A worm gear motor that swings a robot's arm needs a mount on a 5 mm steel shelf. Put the datum where the output axis meets the motor's face, with z outward along the shaft and y up.

The motor's face is 40 wide and runs from y = -40 to 18. It has a centring boss 13 across and 1 high, and M4 threads 6 deep at x = ±15, y = 13 and -35. The motor's body lies behind the face and hangs down through an opening in the shelf, which ends at z = 2. The shelf's top is at y = -50, with M5 threads at x = ±25, z = 22.

A coupling up to 32 across starts at z = 5.5 and accepts 0.8 mm of offset. The screws on the shelf are reached from above, past the coupling. A slip clutch limits the torque to 6 N m. We build 1000 of these drives a year.

The motor fills the space behind its face, so the foot has to turn outward, under the coupling. That makes a simple angle with one bend, laser-cut from 3 mm DC01 and zinc plated.

The upright leg is 66 wide and rises to y = 22, just past the motor. A 13.2 mm hole takes the centring boss, and four 4.5 mm holes take M4 screws. With 3 mm of sheet, an M4 x 8 engages 5 of the 6 mm of thread.

The foot reaches to z = 31. Its screws stand 50 mm apart, so 6 N m loads each with 6 / 0.05 = 120 N. At x = ±25 their 8.5 mm heads stay outside the coupling's 16 mm radius, and a key comes straight down. The foot's holes are 5.8 mm for M5. That play lets the fitter line the motor up with the shaft before tightening, and the coupling takes what remains.

CAD program (CadQuery, mm):

```python
"""Motor bracket."""

import cadquery as cq


def grid(dx, dy, x=0, y=0):
    return [(x + i * dx / 2, y + j * dy / 2) for j in (-1, 1) for i in (-1, 1)]


SHOULDER_Z = 1100
SHELF_Z = 1050
MOTOR_FACE_X = 67
MOTOR_SCREWS = grid(30, 48, 0, -11)  # M4 face of a 58 x 40 worm gear motor
MOTOR_FOOT_SCREWS = [(MOTOR_FACE_X + 22, y) for y in (-25, 25)]


def make_motor_bracket():
    foot = SHELF_Z - SHOULDER_Z
    t = 3
    bracket = (
        cq.Workplane("YZ")
        .polyline([(22, 0), (foot, 0), (foot, 31), (foot + t, 31), (foot + t, t), (22, t)])
        .close()
        .extrude(66 / 2, both=True)
    )
    bracket = bracket.edges(cq.selectors.NearestToPointSelector((0, foot, 0))).fillet(2 * t)
    bracket = bracket.edges(cq.selectors.NearestToPointSelector((0, foot + t, t))).fillet(t)
    return (
        bracket
        .copyWorkplane(cq.Workplane("XY"))
        .circle(13.2 / 2)
        .cutBlind(t)
        .copyWorkplane(cq.Workplane("XY"))
        .pushPoints(MOTOR_SCREWS)
        .circle(4.5 / 2)
        .cutBlind(t)
        .copyWorkplane(cq.Workplane("XZ", origin=(0, foot, 0)))
        .pushPoints([(y, x - MOTOR_FACE_X) for x, y in MOTOR_FOOT_SCREWS])
        .circle(5.8 / 2)
        .cutBlind(-t)
    )


result = make_motor_bracket()
```
